Two of these carry a robot's whole tower, one on each side of the neck between its front and rear scanner slots, so 400 a year. Each stands between two plates 43 mm apart.

Datum is a 6 mm locating pin's axis, with x outwards and y fore and aft. A pin 24 long enters from each plate and should sit 10 deep. Both plates bolt on with M8 at (0, ±28); the lower screws reach 14 in, the upper ones 16. A cable connector 30 across comes down through the upper plate at (40, 0), and its cables go on through the lower one. Its M6 screws, at (40, ±30), reach 12 in from above.

The worst load is a push on the tower's handle, which puts 59 N·m fore and aft on each piece. Room: x from −22 to 67, y within 46 either way, where screw heads stand on the lower plate. Indoor air, with hydrogen peroxide vapour in it while the robot disinfects a room.

The moment becomes a pull of 59 N·m / 56 mm, about 1.1 kN, on one M8 screw, which is light for 14 mm of thread in aluminium. What counts is flat, parallel ends and pins in line, so I mill the piece from a 6061 block in two set-ups. Bare 6061 stands the vapour.

It is 84 mm square with 6 mm corners, which nearly fills the room in x and gives the plates a broad seat. The M8 threads are 18 mm deep from both ends, with 3 mm of drill run-out. In a height of 43 mm the threads stay 7 mm apart, but the drill's 2 mm points meet between them, which does no harm.

The pins press into bores of 5.98 mm, 10 deep. Between them the bore narrows to 4 mm, so that each pin's flat end stops on a step 1 mm wide. A middle of 5.7 mm would leave a step of only 0.14 mm, which doesn't stop a pin: its chamfered end slips in and wedges about 0.5 mm too deep. A 32 mm way lets connector and cables pass, with 8 mm of metal left outside it. The M6 threads are 16 mm deep, from the top only.

The part in build123d (millimetres):

```python
"""Pillar. The origin is the middle of its lower face, with z up; the locating pins' axis, the brief's datum, is at x = -22."""

from build123d import *

UNDER = (Align.CENTER, Align.CENTER, Align.MAX)
SIDES = (1, -1)
LEAD_IN = 0.5
WALL, GAP = 3, 1
BAND_Z = 251
TAP_DRILL, TAP_RUNOUT = {3: 2.5, 4: 3.3, 5: 4.2, 6: 5, 8: 6.8}, 3
PLATE = 6
FLOOR_Z, BRIDGE_Z, TOP_Z, DECK_Z = 48, 96, 206, BAND_Z + WALL + GAP  # undersides
POST_THREAD = 16
PILLAR_X, PILLAR_W, PILLAR_L, PILLAR_R = 147, 84, 84, 6
FRAME_X = 125
TOWER_BOLT_Y = 28
TOWER_THREAD = 18
DOWEL_D = 6
DOWEL_IN = 10
WAY_X, WAY_D, DECK_BOLT_Y = 165, 32, 30  # the cable way up each pillar
FLOOR_TOP, BRIDGE_TOP, PILLAR_Z, DECK_TOP = (z + PLATE for z in (FLOOR_Z, BRIDGE_Z, TOP_Z, DECK_Z))
PILLAR_H = DECK_Z - PILLAR_Z
FLIP = Rot(180, 0, 0)


def tapped(places, d, deep):
    """Blind threads in the piece that is being built, down from each place, with the tap drill's hole beyond them."""
    with Locations(*places):
        Cylinder(d / 2, deep, align=UNDER, mode=Mode.SUBTRACT)
        Cylinder(TAP_DRILL[d] / 2, deep + TAP_RUNOUT, align=UNDER, mode=Mode.SUBTRACT)


def holes(points, d):
    """Round holes in the sketch that is being drawn."""
    with Locations(*points):
        Circle(d / 2, mode=Mode.SUBTRACT)


PILLAR_BOLTS = [(FRAME_X - PILLAR_X, side * TOWER_BOLT_Y) for side in SIDES]
PILLAR_SCREWS = [(WAY_X - PILLAR_X, side * DECK_BOLT_Y) for side in SIDES]

with BuildPart() as pillar:
    with BuildSketch():
        RectangleRounded(PILLAR_W, PILLAR_L, PILLAR_R)
        holes([(WAY_X - PILLAR_X, 0)], WAY_D)
    extrude(amount=PILLAR_H)
    with Locations(*[(FRAME_X - PILLAR_X, 0, z) for z in (0, PILLAR_H)]):  # a dowel is pressed in from each end, down to the step
        Hole(DOWEL_D / 2 - 0.01, DOWEL_IN)
        Hole(DOWEL_D / 2 - 1)  # narrower than the dowel's flat end
    chamfer(pillar.edges().group_by(Axis.Z)[0] + pillar.edges().group_by(Axis.Z)[-1], LEAD_IN)
    tapped([place for x, y in PILLAR_BOLTS for place in (Pos(x, y, PILLAR_H), Pos(x, y) * FLIP)], 8, TOWER_THREAD)
    tapped([Pos(x, y, PILLAR_H) for x, y in PILLAR_SCREWS], 6, POST_THREAD)

result = pillar.part
```
